Please design the band that finishes and stiffens the rim of a brass horn's bell. A 3 mm brass wire runs round the rim, its centre on a 246 mm circle. The bell is 0.5 mm sheet. Near the rim its outside is a straight cone, 23 degrees from the plane of the rim, which passes 1.5 mm behind the wire's centre. Measured along the cone from the point nearest that centre, the sheet ends 1.25 mm in and stays straight until 10.25 mm in. Your band must hold the wire to the bell for good and cover the raw edge. Players will stand the 3.5 kg horn on this rim and knock it against chairs, and sweaty hands touch it. The visible surface is to be silver-coloured. We need 300 a year.

The band has to grip a wire and lie flat on a cone, so I make it one thin ring with a curled edge. It is 0.5 mm nickel silver, which is harder than the bell's brass, and silver plated. A flat ring is spun to shape, slipped over the bell from behind, then rolled over the wire.

The hem runs 9 mm back along the cone. It ends 1.25 mm before the bell starts to curve, so it lies flat throughout, and 7.75 mm of it rests on the sheet. From there the band wraps 232 degrees round the wire. Anything over 180 degrees holds the wire without solder, and the extra brings the edge round to the inside of the bell. The raw end of the sheet lies hidden between the hem and the wire. I leave 0.03 mm between band and wire. The finished rim measures 250 mm.

CAD program (CadQuery, mm):

```python
"""Garland. It lies on the flare, and is rolled over the wire."""

from math import cos, radians, sin
import cadquery as cq


def polar(r, angle, z=0):
    return cq.Vector(r * cos(radians(angle)), r * sin(radians(angle)), z)


SEAM = 0.03
BELL_D, RIM_WIRE, RIM_SLOPE, GARLAND_T, GARLAND_W = 250, 3, 23, 0.5, 9
RIM_R = BELL_D / 2 - GARLAND_T - RIM_WIRE / 2


def garland_point(r, angle, back=0):
    point = cq.Vector(RIM_R, 0) + polar(r, angle) - polar(back, angle + 90)
    return point.x, point.y


GARLAND_R, GARLAND_START, GARLAND_END = RIM_WIRE / 2 + SEAM, RIM_SLOPE - 90, 165

r, R, a, b, p = GARLAND_R, GARLAND_R + GARLAND_T, GARLAND_START, GARLAND_END, garland_point

result = (
    cq.Workplane("XZ")
    .moveTo(*p(R, a, GARLAND_W))
    .lineTo(*p(R, a))
    .threePointArc(p(R, 45), p(R, b))
    .lineTo(*p(r, b))
    .threePointArc(p(r, 45), p(r, a))
    .lineTo(*p(r, a, GARLAND_W))
    .close()
    .revolve(360, (0, 0, 0), (0, 1, 0))
)
```
